Twelve leads and an air hose rise through a fixed steel tube in the middle of a robot's turning base joint. They twist by up to 182° each way and must not chafe. Please design the lining.

Measure from the tube's upper rim. The tube is 80 mm outside and 70 inside, and ends 210 below the rim. Under it a bare iron bore of 80 goes on, and widens from about 221 to 234 below the rim. The leads come in from the side down there. The bundle is 48 mm thick, and 52 at the top.

A cable gland that turns with the joint hangs 3 mm above the rim. A seal with an 80 mm bore is lowered over the tube after the lining is in. The space is dry. We need 400 a year.

The leads rub and turn against this part for years, so it should be smooth and slippery. Acetal is both, and it turns cleanly from tube.

A bore of 64 leaves 6 mm round the bundle at its thickest, or 5.8 where the press at the top narrows it. The wall is 2.8. I make the liner 230 long below the rim, so that it passes the steel tube's end by 20 mm and covers the iron edge where the bore starts to widen. The upper mouth opens by 1.5 mm over a length of 4. There the leads run straight through, clear of the edge. At the bottom they come in from the side, and there such a cone isn't enough: it leans only 21° from the axis and ends in a sharp corner of 111°, on which the leads would rub. So the inner edge of the lower mouth has a radius of 2 mm instead.

Most of the outside is 69.6 and slips into the 70 bore. Only the top 20 mm is 70.4, a press without screws. A lighter one of 0.1 mm holds only while the joint stays warm: on this diameter acetal shrinks about 0.007 mm per degree more than steel, so some 15 degrees of cooling use up the 0.1 mm, and the leads can then turn the liner and lift it against the gland. The 0.4 mm lasts through some 57 degrees, and through 28 when creep has taken half of it. A collar of 76 by 2 sets the depth. It passes inside the 80 mm seal and stays 1 mm below the turning gland.

The model, in build123d:

```python
"""Tube liner."""

import math
from build123d import *

HERE = Location()
TUBE_1 = (70, 80, 88, 24, 210, 0.09)
TUBE_LINER, LINER_GRIP = (64, 69.6, 76, 2, 230), (0.4, 20)  # in the tube of axis 1: bore, outside, collar, its thickness, length under it; interference and length of its seat
LINER_MOUTH = 2  # radius of the lower mouth's inner edge, over which the leads come in from the side


def outline(corners):
    """A face through corners (x, y) or (x, y, radius)."""
    points = [Vector(*c[:2]) for c in corners]
    if sum(a.cross(b).Z for a, b in zip(points, points[1:] + points[:1])) < 0:
        return outline(corners[::-1])
    bends = []
    for k, (p, c) in enumerate(zip(points, corners)):
        a, b = (points[k - 1] - p).normalized(), (points[(k + 1) % len(points)] - p).normalized()
        r, half = c[2] if len(c) > 2 else 0, math.radians(a.get_angle(b)) / 2
        bends.append((p + a * r / math.tan(half), p + (a + b).normalized() * (r / math.sin(half) - r), p + b * r / math.tan(half)) if r else (p,))
    return joined(bends)


def joined(bends):
    """A face from corners and three-point arcs, with straight lines between them."""
    edges = []
    for bend, following in zip(bends, bends[1:] + bends[:1]):
        if len(bend) == 3:
            edges.append(Edge.make_three_point_arc(*bend))
        if (following[0] - bend[-1]).length > 1e-6:
            edges.append(Edge.make_line(bend[-1], following[0]))
    return Face(Wire(edges))


def spun(profile, at=HERE, mode=Mode.ADD):
    """A revolve of corners (radius, z) about the frame's z."""
    revolve(at * Plane.XZ.location * outline(profile), Axis.Z.located(at), mode=mode)


(bore, r, collar), (thick, length) = (d / 2 for d in TUBE_LINER[:3]), TUBE_LINER[3:]
tight, seat = (TUBE_1[0] + LINER_GRIP[0]) / 2, LINER_GRIP[1]
with BuildPart() as part:
    spun([(bore, -length, LINER_MOUTH), (r - 0.5, -length), (r, 1 - length), (r, -seat - 2), (tight, -seat), (tight, 0),
          (collar, 0), (collar, thick), (bore + 1.5, thick), (bore, thick - 4)])

result = part.part
```
